A motor driver board at the rear of a robot joint needs a lid, 1,500 a year. Heights are from the housing's rear face. The housing offers four pads at ±45 and ±135°, 2.6 high, whose outer ends lie on a 44.96 mm circle, and M2 threads at the same angles on 52 mm. The board is 52 mm across, notched at the screws, and its top is at 3.8. On the 180° side the board is cut off 16.6 mm from the axis, except for a tongue 25 mm wide, which ends 24.3 mm from the axis and lies 0.7 mm off centre toward 90°. Two sockets stand on it up to 9 mm, side by side over a width of about 23 mm, with their mouths facing the 180° side, 23.7 and 24.3 mm from the axis; a 2 mm sponge gasket surrounds them. A 2.5 mm pin stands 3 mm out of the housing at 180°, 27.3 mm from the axis, so that the lid can go on one way only. Plugs enter from the side, and no screw head may stand out at the rear.

I turn a cup from 6061, 57 mm across and 11 high, with a 1 mm top that leaves 10 mm inside, 1 mm above the sockets. Its 45 mm bore centres it on the pads. The board is wider than that bore, so three arcs are milled out to a 1.2 mm wall, and the metal left at the corners forms the four screw bosses. On the socket side the cup is cut flat at 24.5 mm, just outside the mouths, so plugs reach in fully. A port 27.8 mm wide in the flat gives the gasket a frame to be squeezed in. The key pin stands free in front of the flat; turned any other way, the round wall lands on the pin and the lid does not seat. Notches 2.2 mm deep sink the 2 mm screw heads. The cover is anodised black.

CAD program (build123d, mm):

```python
"""Driver cover."""

from math import cos, radians, sin
from build123d import *

EDGE = 0.3  # lead-in and edge chamfer
CLEARANCE = {2: 2.2, 2.5: 2.7, 4: 4.3}  # ISO 273 fine
REAR_AT = 56.5
END_AT = 67.5
HOUSING_SCREWS = 4
LEAD_ANGLE = 45  # on the housing, from its first screw to the motor's leads
COVER_D, COVER_L, COVER_BORE, COVER_WALL, COVER_TOP, COVER_FLAT = 57, END_AT - REAR_AT, 45, 1.2, 1, 24.5
COVER_SCREW = 2
COVER_SCREW_R = 26
COVER_NOTCH_W = 4.4
COVER_NOTCH_DEPTH = 2.2
RELIEF_W, RELIEF_ARC, PORT_W, PORT_Y, PORT_DEPTH, PORT_FILLET = 5.4, 64, 27.8, 0.7, 7.5, 1.6


def polar(r, angle):
    return r * cos(radians(angle)), r * sin(radians(angle))


def spaced(count, first=0):
    return [first + k * 360 / count for k in range(count)]


def half_section(outside, inside):
    """The (radius, z) points round a turned shape, with its chamfers cut."""
    corners = outside + inside[::-1]
    points = []
    for k, (d, z, *chamfer_size) in enumerate(corners):
        here = Vector(d / 2, z)
        for d2, z2, *_ in (corners[k - 1], corners[(k + 1) % len(corners)]) if chamfer_size else ():
            points.append(tuple(here + (Vector(d2 / 2, z2) - here).normalized() * chamfer_size[0])[:2])
        if not chamfer_size:
            points.append((d / 2, z))
    return points


def section(outside, inside):
    with BuildSketch(Plane.XZ) as sketch:
        with BuildLine():
            Polyline(*half_section(outside, inside), close=True)
        make_face()
    return sketch.sketch


def holes_at(radius, angles, z=0, from_rear=False):
    return Locations(*[Location((*polar(radius, a), z), (180 * from_rear, 0, 0)) for a in angles])


def open_notch(radius, width, angles, z):
    """Round a screw and on outward: a counterbore that runs out through the rim, or a pad."""
    with BuildSketch(Plane.XY.offset(z)) as sketch:
        with Locations(*[Rot(0, 0, a) * Pos(radius + width / 2, 0) for a in angles]):
            SlotCenterToCenter(width, width)
    return sketch.sketch


def arc_slots(radius, width, spans, z):
    with BuildSketch(Plane.XY.offset(z)) as sketch:
        for start, end in spans:
            SlotArc(Edge.make_three_point_arc(*[polar(radius, a) for a in (start, (start + end) / 2, end)]), width)
    return sketch.sketch


SCREW_ANGLES = spaced(HOUSING_SCREWS)
COVER_ROOM = COVER_L - COVER_TOP
COVER = (
    [(COVER_D, 0, 0.2), (COVER_D, COVER_L, 0.5)],
    [(COVER_BORE, 0, EDGE), (COVER_BORE, COVER_ROOM), (0, COVER_ROOM), (0, COVER_L)],
)
DRIVER_SCREW_ANGLES = [a - LEAD_ANGLE for a in SCREW_ANGLES]  # board and cover have the leads on +x and the port on -x
COVER_RELIEF_R = COVER_D / 2 - COVER_WALL - RELIEF_W / 2
COVER_RELIEFS = [(a - RELIEF_ARC / 2, a + RELIEF_ARC / 2) for a in (-90, 0, 90)]

with BuildPart() as cover:
    revolve(section(*COVER), axis=Axis.Z)
    split(bisect_by=Plane.YZ.offset(-COVER_FLAT))
    extrude(arc_slots(COVER_RELIEF_R, RELIEF_W, COVER_RELIEFS, 0), COVER_ROOM, dir=(0, 0, 1), mode=Mode.SUBTRACT)
    with BuildSketch(Plane.YZ.offset(-COVER_FLAT)), Locations((PORT_Y, 0)):
        RectangleRounded(PORT_W, 2 * COVER_ROOM, PORT_FILLET)
    extrude(amount=PORT_DEPTH, mode=Mode.SUBTRACT)
    extrude(open_notch(COVER_SCREW_R, COVER_NOTCH_W, DRIVER_SCREW_ANGLES, COVER_L), -COVER_NOTCH_DEPTH, mode=Mode.SUBTRACT)
    with holes_at(COVER_SCREW_R, DRIVER_SCREW_ANGLES):
        Hole(CLEARANCE[COVER_SCREW] / 2)

result = cover.part
```
